- Forms the cooling channel round a model boat engine's cylinder head. Depths run down from the head's flat top, on which this part is clamped.
- Head: 30.9 mm across down to 8.9 mm, then 37.9 mm down to 12.1 mm. It carries 1 mm O-rings at depths of 1.6 and 10.5 mm, in grooves 29.4 and 36.4 mm across.
- Crankcase deck at 14.5 mm: must not be touched, or the head would not clamp.
- Four M3 socket screws on a 17 mm square.
- Glow plug in the centre, reached with a socket for its 8 mm hexagon.
- Two water nipples, M4 x 0.5, with 6.5 mm washers, 140 degrees apart to clear the silencer.
- Silencer wall 25.5 mm from the cylinder's axis.
- Lake water at up to 1 bar; 3,000 a year.

It must resist lake water and shed heat, so I turn it from 6061-T6 bar and anodise it blue.

The 2.5 mm roof lies directly on the head, so the screws only compress it. The skirt ends 1 mm above the deck. Inside, a 31 mm bore takes the upper O-ring and a 38 mm bore the lower. Both have lead-ins so that the rings are not cut. Between them remains a channel 3.55 mm wide and 5.7 mm high, open to a boring bar from below.

The outside is 48 mm, which leaves at least 1.5 mm to the silencer. The resulting 5 mm wall gives each nipple 4.7 mm of thread below a 7 mm spot face, and the ports open wholly within the channel's height. At 1 bar the water lifts with 0.1 MPa × 379 mm² = 38 N, little for four M3 screws. A 14 mm hole admits the plug socket.

CAD program (CadQuery, mm):

```python
"""Water jacket. z runs up from the skirt's lower end; the head's flat top, the brief's datum, is at z = 13.5."""

from math import cos, radians, sin
import cadquery as cq

SIDES = (-1, 1)


def polar(r, angle):
    return r * cos(radians(angle)), r * sin(radians(angle))


HEAD_HOLES = [(i * 8.5, j * 8.5) for j in SIDES for i in SIDES]
HEAD_CLEAR = 3.4
JACKET_D = 48
JACKET_H = 16
WELL_D = 14
WATER_D = 38
HUB_D = 31
ROOF_T = 2.5
LAND_H = 3.2
WATER_ANGLES = 270, 130  # inlet and outlet; the silencer lies toward +y, and the outlet points past its end
NIPPLE_Z = 8
NIPPLE_SEAT = 23.7
NIPPLE_D = 4
SPOT_D = 7
# (diameter, z) points of the half section
JACKET_OUT = [
    (JACKET_D - 1, 0),
    (JACKET_D, 0.5),
    (JACKET_D, JACKET_H - 0.8),
    (JACKET_D - 1.6, JACKET_H),
]
HUB_Z = JACKET_H - ROOF_T - LAND_H
JACKET_IN = [
    (WATER_D + 0.8, 0),
    (WATER_D, 1),
    (WATER_D, HUB_Z),
    (HUB_D + 0.5, HUB_Z),
    (HUB_D, HUB_Z + 0.6),
    (HUB_D, JACKET_H - ROOF_T),
    (WELL_D, JACKET_H - ROOF_T),
    (WELL_D, JACKET_H - 0.4),
    (WELL_D + 0.8, JACKET_H),
]
WATER_PORTS = [
    cq.Plane(origin=(*polar(NIPPLE_SEAT, a), NIPPLE_Z), xDir=(0, 0, 1), normal=(*polar(1, a), 0))
    for a in WATER_ANGLES
]

jacket = (
    cq.Workplane("XZ")
    .polyline([(d / 2, z) for d, z in JACKET_OUT + JACKET_IN[::-1]])
    .close()
    .revolve(360, (0, 0, 0), (0, 1, 0))
)
jacket = jacket.cut(
    cq.Workplane("XY").pushPoints(HEAD_HOLES).circle(HEAD_CLEAR / 2).extrude(JACKET_H + 1)
)
for port in WATER_PORTS:
    jacket = jacket.cut(cq.Workplane(port).circle(SPOT_D / 2).extrude(1))
    jacket = jacket.cut(cq.Workplane(port).circle(NIPPLE_D / 2).extrude(-6))

result = jacket
```
